A pluggable optical transceiver has a metal body in two halves; this is the bottom one, up to the seam at z=2.75; only a rest under the port's collar may rise above it, to z=2.9. Datum, mm: tail, middle, underside.
- Cage: 18.35 wide; nothing below z=0 before x=52.4; flaps catch at x=33.8.
- Top half: side legs end x=10.4; R1.5 bosses reach z=1.95 at (13.5,±6.6).
- M1.6×6 countersunk screws, 3 mm heads, there and at (58,±5).
- Card: underside z=2.25; half-width 8.2, then 7 from x=11.85, 5.8 from x=29 to 38; notched R1.65 round the bosses; clamp upward.
- Heat leaves the card at x=17.3–23.3, |y|≤3.5.
- Slider arms: 0.4 thick, flush outside, above z=1.2, dipped 0.8 at x=34–41.5; ears x=34.5–36.9 reach z=0.3, stop after 2 mm, 40 N each.
- Springs Ø1.5×7.5 from x=50.9, |y|=7.85, z=1.9; behind each, a lug bent in from the slider's arm, x=50–50.9, to |y|=7.2.
- Port axis z=4.5: collar 7×3 at x=54.5; flange 12.8×7.2×1.4 at x=60.3; guide 10.7×7.2 to x=67.7; mouth 13×8 to x=72.5.
- Seal 9×6.4×1 at x=52.5; label 28×13 at x=31.5.
- 200,000 yearly.

Zinc suits a thin, detailed tray: hot-chamber cast, then copper and nickel plated. The floor is 0.9 mm, 0.7 at the label. At the nose the mouth's funnel comes down to about z = 0.1, so I drop the underside by 1.4 there to keep metal beneath it.

Four small pips stand 0.04 into the card's underside near the rear screws, which press them in and clamp the card upward. The boss seats lie at 1.9, leaving 0.05, so the seam closes before the bosses touch.

The ear slots end at x = 38.9 and stop the slider after 2 mm; 40 N on 0.4 x 0.75 mm is 133 MPa, which the zinc bears. A 0.7 mm wall outside each slot keeps the arm in. Each spring lies in an open pocket with a 1.2 mm hole below, where a jig's pin can hold it back during closing. A pedestal rises to 0.6 under the card for a thermal pad.

The part in FreeCAD (millimetres):

```python
"""Lower shell."""

from math import radians, sin, tan

import FreeCAD as App
import Part
from FreeCAD import Vector

HALF = 18.35 / 2
STOP_X = 4.2
SHOULDER_X = STOP_X + 29.6
LEAD_L, LEAD_W = 0.7, 0.2  # lead on the shoulders' edges, over which a lifted flap slides off
WALL_X = 8.1
LEG_END = 10.4
LEG_R = 1.3
NOSE_X = 72.5
CHIN, CHIN_START, CHIN_X = 1.4, 60.9, 63.3  # the nose's drop below the body
SPLIT_Z, EDGE_R = 2.75, 0.25  # seam of the shells
LIP_X, LIP_Y, LIP_T = 3.0, 6.5, 0.65  # guard under the card
FLOOR_Z = 0.9
LEDGE = 0.6
DRAFT, CORE_DRAFT = 0.5, 1.5
PLAY, RUN = 0.1, 0.15  # clearance a side, in seats and round the slider
CARD_Y = 8.2
CARD_T = 1.0
CARD_Z = SPLIT_Z - CARD_T / 2
WAIST_Y, NECK_X, NECK_Y, CARD_END, ROOM_END = 7.0, 29, 5.8, 38, 47
NOTCH_R, CRUSH = 1.65, 0.04  # ribs and pips of the shells bite into the card by CRUSH
PIPS = [(x, edge - LEDGE / 2) for x, edge in ((10.9, CARD_Y), (16, WAIST_Y))]  # beside the rear screws, which press them in
SCREW_D = 1.6
HEAD_D = 3.0
HEAD_RIM = 0.3
HEAD_SUNK = 0.1
REAR_SCREW, FRONT_SCREW = (13.5, 6.6), (58, 5.0)
SCREWS = [(x, side * y) for x, y in (REAR_SCREW, FRONT_SCREW) for side in (-1, 1)]
SEAT_Z = 1.9
SHEET, BEND_R, STROKE = 0.4, 0.5, 2.0
ARM_LOW = 1.2
ARM_END = SHOULDER_X + 0.2
DIP, DIP_X, DIP_ANGLE = 0.8, 41.5, 12  # the arm dips inward to let the cage's flap in
GROOVE_Y = 7.9
SILL_Z = ARM_LOW - RUN
GUIDE_Y = HALF - SHEET - RUN
DIP_END = DIP_X + STROKE + 0.3  # from here on the grooves are one sheet deep
EAR_X = 34.5
EAR_END = 36.9
LUG_ROOT = 50
SPRING_D = 1.5
SPRING_L = 7.5
SPRING_X = LUG_ROOT + BEND_R + SHEET
SPRING_Y = 7.85
PIN_HOLE = 1.2
PORT_Z = 4.5
CATCH_X = NOSE_X - 1.7
FACE_X = CATCH_X - 8.3
FLANGE_X, FLANGE_T, FLANGE_Y, FLANGE_H = 60.3, 1.4, 6.4, 7.2
GUIDE_L = 6
GUIDE_W = 10.7
GUIDE_END = FLANGE_X + FLANGE_T + GUIDE_L
MOUTH_Y, MOUTH_H, FLARE = 6.5, 8.0, 0.4
MT_W = 6.4
MT_L = 8
COLLAR_H = 3
COLLAR_SHARE = 0.25
BACK_X = FACE_X - MT_L
CHIP_X = 20
PAD, PAD_X, PAD_GAP = (6, 7, 0.75), CHIP_X + 0.3, 0.6  # under the chips, to the lower shell
SEAL_W = 9
SEAL_T = 1
SEAL_X = 52.5
SEAL_REACH = 3.2
LABEL, LABEL_X, LABEL_RECESS = (28, 13, 0.1), 31.5, 0.2


def outline(corners):
    """A face through corners (u, v), rounded where a corner has a radius as its third number."""
    points = [Vector(c[0], c[1], 0) for c in corners]
    bends = []
    for i, corner in enumerate(points):
        radius = corners[i][2] if len(corners[i]) == 3 else 0
        if not radius:
            bends.append((corner,))
            continue
        back = (points[i - 1] - corner).normalize()
        ahead = (points[(i + 1) % len(points)] - corner).normalize()
        half = back.getAngle(ahead) / 2
        reach = radius / tan(half)
        middle = corner + (back + ahead).normalize() * (radius / sin(half) - radius)
        bends.append((corner + back * reach, middle, corner + ahead * reach))
    edges = []
    for i, bend in enumerate(bends):
        edges.append(Part.LineSegment(bends[i - 1][-1], bend[0]).toShape())
        if len(bend) == 3:
            edges.append(Part.Arc(*bend).toShape())
    return Part.Face(Part.Wire(edges))


def both_sides(corners):
    """The corners of one side, and their mirror image about the u axis."""
    return [(u, -v, *r) for u, v, *r in corners] + corners[::-1]


def plate(face, z0, z1):
    """A face extruded from z0 to z1."""
    return face.translated(Vector(0, 0, z0)).extrude(Vector(0, 0, z1 - z0))


def side_profile(corners, half):
    """An outline of corners (x, z), extruded from -half to half in y."""
    face = outline(corners).rotated(Vector(0, 0, 0), Vector(1, 0, 0), 90)
    return face.translated(Vector(0, -half, 0)).extrude(Vector(0, 2 * half, 0))


def cross_section(corners, x0, x1):
    """An outline of corners (z, y), extruded from x0 to x1."""
    face = outline(corners).rotated(Vector(0, 0, 0), Vector(0, 1, 0), -90)
    return face.translated(Vector(x0, 0, 0)).extrude(Vector(x1 - x0, 0, 0))


def rectangle(x0, x1, y0, y1, radius=0):
    return outline([(x0, y0, radius), (x1, y0, radius), (x1, y1, radius), (x0, y1, radius)])


def block(x0, x1, y0, y1, z0, z1, radius=0):
    """A pad or pocket between two corners, with its upright edges rounded."""
    return plate(rectangle(x0, x1, y0, y1, radius), min(z0, z1), max(z0, z1))


def pocket(x0, x1, half, z0, z1, radius=0):
    return block(x0, x1, -half, half, z0, z1, radius)


def lean(height, angle=DRAFT):
    return height * tan(radians(angle))


def card_room(gap, start, end):
    """The card's outline from start to end, grown by gap."""
    waist_x = REAR_SCREW[0] - NOTCH_R + gap
    return outline(both_sides([(start, CARD_Y + gap, 0.55), (waist_x, CARD_Y + gap, 0.55), (waist_x, WAIST_Y + gap, 0.5),
                               (NECK_X + gap, WAIST_Y + gap, 0.55), (NECK_X + gap, NECK_Y + gap, 0.5), (end, NECK_Y + gap, 0.55)]))


def mouth():
    """The part of the port's mouth below the seam, with funnels at the nose and before the receptacle's guide."""
    guide, wide = FLANGE_H / 2 + PLAY / 2, MOUTH_H / 2
    steps = [(GUIDE_END - 0.2, guide), (GUIDE_END + 0.3, wide), (NOSE_X - 2 * FLARE, wide), (NOSE_X + 2 * FLARE, wide + 2 * FLARE)]
    profile = [(steps[0][0], SPLIT_Z), *((x, PORT_Z - z) for x, z in steps), (steps[-1][0], SPLIT_Z)]
    bottom = PORT_Z - wide
    section = [(bottom - 1, MOUTH_Y - lean(1, CORE_DRAFT)), (SPLIT_Z, MOUTH_Y + lean(SPLIT_Z - bottom, CORE_DRAFT))]
    room = cross_section(both_sides(section), NOSE_X - 8, NOSE_X + 2)
    return room.common(side_profile(profile, 10))


def shoulder_lead(side, z0, z1):
    corners = [(SHOULDER_X - LEAD_L, HALF), (SHOULDER_X, HALF - LEAD_W), (ARM_END, HALF - LEAD_W), (ARM_END, HALF)]
    return plate(outline([(x, side * y) for x, y in corners]), z0, z1)


seat = CARD_Z - PLAY
side = [(LEG_END + PLAY, 0), (CHIN_START, 0, 1), (CHIN_X, -CHIN, 1), (NOSE_X - lean(CHIN + SPLIT_Z, 1), -CHIN, 0.4), (NOSE_X, SPLIT_Z),
        (LEG_END + PLAY, SPLIT_Z, LEG_R + PLAY)]
section = [(-CHIN, HALF - lean(CHIN + SPLIT_Z)), (SPLIT_Z, HALF)]
shell = side_profile(side, HALF).common(cross_section(both_sides(section), 1, NOSE_X + 1)).removeSplitter()
rims = [e for e in shell.Edges if e.CenterOfMass.z < PLAY and abs(e.CenterOfMass.y) > 9]
shell = shell.makeFillet(EDGE_R, rims)
shell = shell.fuse(block(WALL_X + 0.1, LEG_END + 2, -CARD_Y, CARD_Y, 0, seat))
shell = shell.fuse(block(LIP_X, WALL_X + 1, -LIP_Y, LIP_Y, 0, LIP_T, radius=0.5)).removeSplitter()

# Grooves of the arms, with the latch pockets
groove = [(SHOULDER_X, GROOVE_Y), (DIP_END - DIP / tan(radians(DIP_ANGLE)), GROOVE_Y), (DIP_END, GUIDE_Y), (NOSE_X + 1, GUIDE_Y),
          (NOSE_X + 1, 10), (SHOULDER_X, 10)]
for s in (-1, 1):
    shell = shell.cut(plate(outline([(x, s * y) for x, y in groove]), SILL_Z, SILL_Z + 2))
    shell = shell.cut(shoulder_lead(s, SILL_Z, SPLIT_Z))
    shell = shell.cut(block(EAR_X - 2 * RUN, EAR_END + STROKE, s * GROOVE_Y, s * (HALF - DIP + PLAY), 0, SILL_Z))
    # Pocket of the spring, and the hole for a jig's pin that holds it back while the lug drops in behind
    inner = SPRING_Y - SPRING_D / 2 - PLAY
    shell = shell.cut(block(LUG_ROOT, SPRING_X + SPRING_L, s * inner, s * GUIDE_Y, SILL_Z, SPLIT_Z))
    shell = shell.cut(Part.makeCylinder(PIN_HOLE / 2, SPLIT_Z, Vector(SPRING_X + PIN_HOLE / 2, s * SPRING_Y, 0)))
shell = shell.removeSplitter()

# Room for the card, the pips that clamp it to the upper shell's ledges, and the pedestal of the thermal pad
shell = shell.cut(plate(card_room(PLAY, WALL_X - 1, CARD_END + 0.3), seat, seat + CARD_T))
shell = shell.cut(pocket(WALL_X, LEG_END, CARD_Y - LEDGE, seat - PLAY, seat))
shell = shell.cut(plate(card_room(-LEDGE, WALL_X + 1.2, ROOM_END), FLOOR_Z, SPLIT_Z)).removeSplitter()
shell = shell.fuse([Part.makeCone(0.3, 0.15, PLAY + CRUSH, Vector(x, s * y, seat)) for x, y in PIPS for s in (-1, 1)])
pad_top = CARD_Z - PAD_GAP
rings = []
for z, inset in ((FLOOR_Z, 0), (pad_top, lean(pad_top - FLOOR_Z, 10))):
    half_x, half_y = PAD[0] / 2 + 0.3 - inset, PAD[1] / 2 + 0.3 - inset
    ring = rectangle(PAD_X - half_x, PAD_X + half_x, -half_y, half_y, 0.6 - inset).OuterWire
    rings.append(ring.translated(Vector(0, 0, z)))
shell = shell.fuse(Part.makeLoft(rings, True, True)).removeSplitter()

# Slot of the seal, rest of the ferrule's collar, and seat of the receptacle
shell = shell.cut(pocket(SEAL_X - SEAL_T / 2 - PLAY, SEAL_X + SEAL_T / 2 + PLAY, SEAL_W / 2 + 0.4, SPLIT_Z, PORT_Z - SEAL_REACH))
shell = shell.fuse(block(BACK_X, BACK_X + COLLAR_SHARE * MT_L, -MT_W / 2, MT_W / 2, SPLIT_Z, PORT_Z - COLLAR_H / 2 - PLAY))
floor = PORT_Z - FLANGE_H / 2 - PLAY / 2
shell = shell.cut(pocket(FLANGE_X - PLAY, FLANGE_X + FLANGE_T + PLAY / 2, FLANGE_Y + PLAY, SPLIT_Z, floor))
shell = shell.cut(pocket(FLANGE_X + 1, GUIDE_END, GUIDE_W / 2 + RUN, SPLIT_Z, floor, radius=0.4))
shell = shell.cut(mouth())
shell = shell.cut(pocket(LABEL_X - LABEL[0] / 2 - 0.3, LABEL_X + LABEL[0] / 2 + 0.3, LABEL[1] / 2 + 0.3, 0, LABEL_RECESS, radius=1))
shell = shell.removeSplitter()

# Seats of the bosses and countersunk screw holes
shell = shell.fuse([Part.makeCylinder(NOTCH_R + 0.5, SEAT_Z - FLOOR_Z, Vector(x, y, FLOOR_Z)) for x, y in SCREWS[:2]])
for x, y in SCREWS[:2]:
    shell = shell.cut(Part.makeCylinder(NOTCH_R + PLAY, SPLIT_Z, Vector(x, y, SEAT_Z)))
sink_r = HEAD_D / 2 + HEAD_RIM + HEAD_SUNK
for x, y in SCREWS:
    hole = Part.makeCylinder(SCREW_D / 2 + 0.1, SPLIT_Z + 1, Vector(x, y, 0))
    shell = shell.cut(hole.fuse(Part.makeCone(sink_r, 0, sink_r, Vector(x, y, 0))))

result = shell.removeSplitter()
Part.show(result)
```
